Design the front right arm of a 600 g quadcopter; 400 a year. From the craft's centre it runs out at 45°. Two plates clamp it out to 42.5 mm with M3 screws at 21.57 and 36.57 mm, which alone set its angle. The motor, 29 mm across, sits at 107.5 mm on four M3 x 8 screws, on 16 to 19 mm circles, that must enter it about 3 mm. Its shaft clip needs an 8 mm hole in the arm. On the arm's top face stand an M3 standoff, 42.5 mm forward and 15.25 mm to the side, and a camera plate's tab, 6 x 2 mm and 1.8 mm deep, 37.8 mm forward and 10.6 mm to the side. A 20 mm strap crosses the centre sideways at arm level. Thrust is 12 N, and a landing puts 120 N on the motor without lasting bend. Overloaded, the arm must bend, not snap, and it should meet the ground before the motor does.

An arm that must bend before it breaks points to metal. I mill it from 7075-T6, 5 mm thick so that the motor screws enter 3 mm.

The shank is 9 mm wide and pocketed from below to a 1.5 mm floor. Its side walls thin to 1.2 mm at 76 mm from the centre, where the modulus is about 13 mm³: 120 × 31.5 / 13 = 290 MPa, against a yield near 500. Nearer the clamp it stays solid.

Round each motor slot a seat keeps the full 5 mm; toward the tip the pad's floor is 0.8 mm. Two horns reach past the motor's bell.

The clamp holes are 3.05 mm. At 3.2 mm the motor could wander 1 mm. The root's corner is cut back 10.3 mm from the centre for the strap. A prong toward the nose carries the standoff's hole, with 2 mm of wall at the edge, and a 6.1 x 2.1 mm slot with relieved corners for the square tab.

The model, in FreeCAD:

```python
"""Front arm. The right one, lying along +x from the craft's centre, its underside at z = 0. Its nose prong carries a standoff and a camera plate.
FRONT_X and CAMERA_X are in the craft's axes, where the nose points to -x."""

import math

import FreeCAD as App
import Part
from FreeCAD import Vector

WHEELBASE = 215
MOTOR_R = WHEELBASE / 2
ARM_ANGLE = 45
ARM_T = 5
PLATE_T = 2
CUT_PLAY = 0.1
M3_CLEAR = 3.2
M3_FITTED = 3.05  # in the arm's root: the two clamp screws, held by press nuts in the upper plate, clock the arm within 0.2 degrees
STACK = 30.5  # large board pattern, M3
MOTOR_PCD = (16, 19)  # 2204 to 2306 motors, on four M3 x 8 through the arm's full thickness
MOTOR_CLIP_D = 8
CAMERA_GAP = 19.2  # between the two camera plates, for a 19 mm micro camera
INNER_R = STACK / math.sqrt(2)
ROOT_PITCH = 15  # between an arm's two screws
OUTER_R = INNER_R + ROOT_PITCH
FRONT_X, FRONT_Y = -42.5, STACK / 2
LOBE_HALF = 6
SHANK_HALF = 4.5
ROOT_END, ROOT_R = 17, 2
STRAP_WAY = 20.6  # between the front and rear roots, for a 20 mm battery strap
SHOULDER = [(44, -SHANK_HALF, 3), (41.5, -LOBE_HALF, 3)]
PAD = [
    (93, SHANK_HALF, 9), (98.6, 11.5, 8), (102.8, 13.8, 2), (106.6, 8.8, 4.5), (118.5, 15.4, 20),
    (127, 22, 1.1), (120.4, 5, 16), (120.4, -2.4, 7), (126.6, -7.2, 1.5), (125.4, -9.7, 1.2),
    (119, -9.9, 14), (112.8, -13.2, 1.3), (110, -9.7, 3.5), (105.6, -9.7, 3.5), (102.8, -13.6, 2),
    (98.6, -11.5, 8), (93, -SHANK_HALF, 9),
]
NOSE_PRONG_INNER = 6.2
EYE_R = 3.6  # from the front standoff's screw to the prong's edge
NOSE_PRONG = [(EYE_R - FRONT_X, NOSE_PRONG_INNER, 3.5), (EYE_R - FRONT_X, FRONT_Y + EYE_R, 3.5), (41.2, FRONT_Y + EYE_R, 3.5), (35.4, 15.2, 5)]
NOSE_PRONG_THROAT = (28, 5)  # distance ahead and radius where it leaves the shank
ARM_FLOOR, POCKET_R, CLIP_RING_D = 1.5, 1.6, 10
MOTOR_SEAT_W, MOTOR_SEAT_R = 5.2, 1.5  # stands round each motor slot and bears the screw's head; width and root radius
PAD_FLOOR = 0.8  # between the seats and in the horns
SHANK_POCKET = [(50, 1.7, POCKET_R), (76, 3.3, 20), (93.6, 3.3, 10), (99.3, 10.4, 6)]
PAD_POCKET = [
    (102.5, 11.9, POCKET_R), (106.4, 7.6, 5), (119, 14.5, 10), (124.8, 19, POCKET_R), (119.4, 5.2, 16), (119.4, -2.9, 8), (126.8, -8.6, POCKET_R),
    (118.7, -8.9, 12), (113.1, -11.7, POCKET_R), (110.6, -8.7, 4), (105, -8.7, 4), (102.5, -12.1, POCKET_R),
]
ROOT_POCKET = [(25, -4.3, POCKET_R), (32.5, -4.3, POCKET_R)]
NOSE_POCKET = [(29, 17, 4), (33.4, 14.4, POCKET_R), (33.4, 7.5, POCKET_R), (18.4, 7.5, POCKET_R), (16, 9.9, POCKET_R), (20.7, 14.6, 3)]
CAMERA_X = -37.8
CAMERA_Y = (CAMERA_GAP + PLATE_T) / 2
TAB_L = 6
TAB_RELIEF_D = 1.8
TAB_SLOT_W, TAB_SLOT_L = PLATE_T + CUT_PLAY, TAB_L + CUT_PLAY
UP = Vector(0, 0, 1)


def rounded(corners):
    """A face through corners given as x, y, radius."""
    points = [Vector(x, y, 0) for x, y, r in corners]
    arcs = []
    for i, point in enumerate(points):
        r = corners[i][2]
        back = (points[i - 1] - point).normalize()
        on = (points[(i + 1) % len(points)] - point).normalize()
        half = back.getAngle(on) / 2
        reach = r / math.tan(half)
        middle = point + (back + on).normalize() * (r / math.sin(half) - r)
        arcs.append((point + back * reach, middle, point + on * reach))
    edges = []
    for i, (start, middle, end) in enumerate(arcs):
        edges.append(Part.LineSegment(arcs[i - 1][2], start).toShape())
        edges.append(Part.Arc(start, middle, end).toShape())
    return Part.Face(Part.Wire(edges))


def other_side(half):
    return [(x, -y, r) for x, y, r in reversed(half)]


def turned(corners, angle):
    c, s = math.cos(math.radians(angle)), math.sin(math.radians(angle))
    return [(x * c - y * s, x * s + y * c, r) for x, y, r in corners]


def on_arm(corners):
    """Corners given fore or aft and sideways, in the arm's own axes."""
    return turned([(along, -side, r) for along, side, r in corners], ARM_ANGLE)


def tab_slot():
    """Square-ended for a camera plate's tab, with a relief for the cutter in each corner."""
    x, y = TAB_SLOT_L / 2, TAB_SLOT_W / 2
    d, r = TAB_RELIEF_D, TAB_RELIEF_D / 2
    edges = [
        Part.LineSegment(Vector(x, -y, 0), Vector(x, y, 0)),
        Part.Arc(Vector(x, y, 0), Vector(x - r, y + r, 0), Vector(x - d, y, 0)),
        Part.LineSegment(Vector(x - d, y, 0), Vector(d - x, y, 0)),
        Part.Arc(Vector(d - x, y, 0), Vector(r - x, y + r, 0), Vector(-x, y, 0)),
        Part.LineSegment(Vector(-x, y, 0), Vector(-x, -y, 0)),
        Part.Arc(Vector(-x, -y, 0), Vector(r - x, -y - r, 0), Vector(d - x, -y, 0)),
        Part.LineSegment(Vector(d - x, -y, 0), Vector(x - d, -y, 0)),
        Part.Arc(Vector(x - d, -y, 0), Vector(x - r, -y - r, 0), Vector(x, -y, 0)),
    ]
    return Part.Face(Part.Wire([e.toShape() for e in edges]))


def motor_faces(centre_d, slot_w):
    """A circle on the motor's axis and a slot at each of its four screws."""
    near, far = MOTOR_PCD[0] / 2, MOTOR_PCD[1] / 2
    r = slot_w / 2
    edges = [
        Part.LineSegment(Vector(near, -r, 0), Vector(far, -r, 0)),
        Part.Arc(Vector(far, -r, 0), Vector(far + r, 0, 0), Vector(far, r, 0)),
        Part.LineSegment(Vector(far, r, 0), Vector(near, r, 0)),
        Part.Arc(Vector(near, r, 0), Vector(near - r, 0, 0), Vector(near, -r, 0)),
    ]
    slot = Part.Face(Part.Wire([e.toShape() for e in edges]))
    circle = Part.Face(Part.Wire(Part.makeCircle(centre_d / 2)))
    faces = [circle] + [slot.rotated(Vector(), UP, 90 * i) for i in range(4)]
    return [f.rotated(Vector(), UP, ARM_ANGLE).translated(Vector(MOTOR_R, 0, 0)) for f in faces]


def outer_pockets():
    """The shank's pocket, then the pad's: what the cutter reaches round the clip's ring and the motor screws' seats."""
    reach = rounded([*SHANK_POCKET, *PAD_POCKET, *other_side(SHANK_POCKET)]).makeOffset2D(-MOTOR_SEAT_R)
    reach = reach.cut(motor_faces(CLIP_RING_D + 2 * MOTOR_SEAT_R, MOTOR_SEAT_W + 2 * MOTOR_SEAT_R))
    faces = sorted(reach.Faces, key=lambda f: f.CenterOfMass.x)
    return [f.makeOffset2D(MOTOR_SEAT_R) for f in faces]


def arm_blank(prong, prong_pocket, standoff):
    """Pad, shank and root. The root's outer corner is cut back to the strap's way."""
    way = STRAP_WAY / math.sqrt(2)
    root = [(way + LOBE_HALF, -LOBE_HALF, ROOT_R), (ROOT_END, way - ROOT_END, ROOT_R)]
    shank_pocket, *pad_pockets = outer_pockets()
    root_pocket = rounded([*reversed(on_arm(prong_pocket)), *reversed(ROOT_POCKET)])
    arm = rounded([*PAD, *SHOULDER, *root, *prong]).extrude(UP * ARM_T)
    arm = arm.cut([f.extrude(UP * (ARM_T - ARM_FLOOR)) for f in (shank_pocket, root_pocket)])
    arm = arm.cut([f.extrude(UP * (ARM_T - PAD_FLOOR)) for f in pad_pockets])
    holes = [f.extrude(UP * ARM_T) for f in motor_faces(MOTOR_CLIP_D, M3_CLEAR)]
    for x in (INNER_R, OUTER_R):
        holes.append(Part.makeCylinder(M3_FITTED / 2, ARM_T, Vector(x, 0, 0)))
    x, y, _ = on_arm([(*standoff, 0)])[0]
    holes.append(Part.makeCylinder(M3_CLEAR / 2, ARM_T, Vector(x, y, 0)))
    return arm.cut(holes)


ahead, throat_r = NOSE_PRONG_THROAT
root = (ROOT_END * math.sqrt(2) - NOSE_PRONG_INNER, NOSE_PRONG_INNER, ROOT_R)
throat = (ahead, ahead - SHANK_HALF * math.sqrt(2), throat_r)
arm = arm_blank(on_arm([root, *NOSE_PRONG, throat]), NOSE_POCKET, (-FRONT_X, FRONT_Y))
x, y, _ = on_arm([(-CAMERA_X, CAMERA_Y, 0)])[0]
camera_slot = tab_slot().rotated(Vector(), UP, ARM_ANGLE).translated(Vector(x, y, 0))
arm = arm.cut(camera_slot.extrude(UP * ARM_T))

result = arm.removeSplitter()
Part.show(result)
```
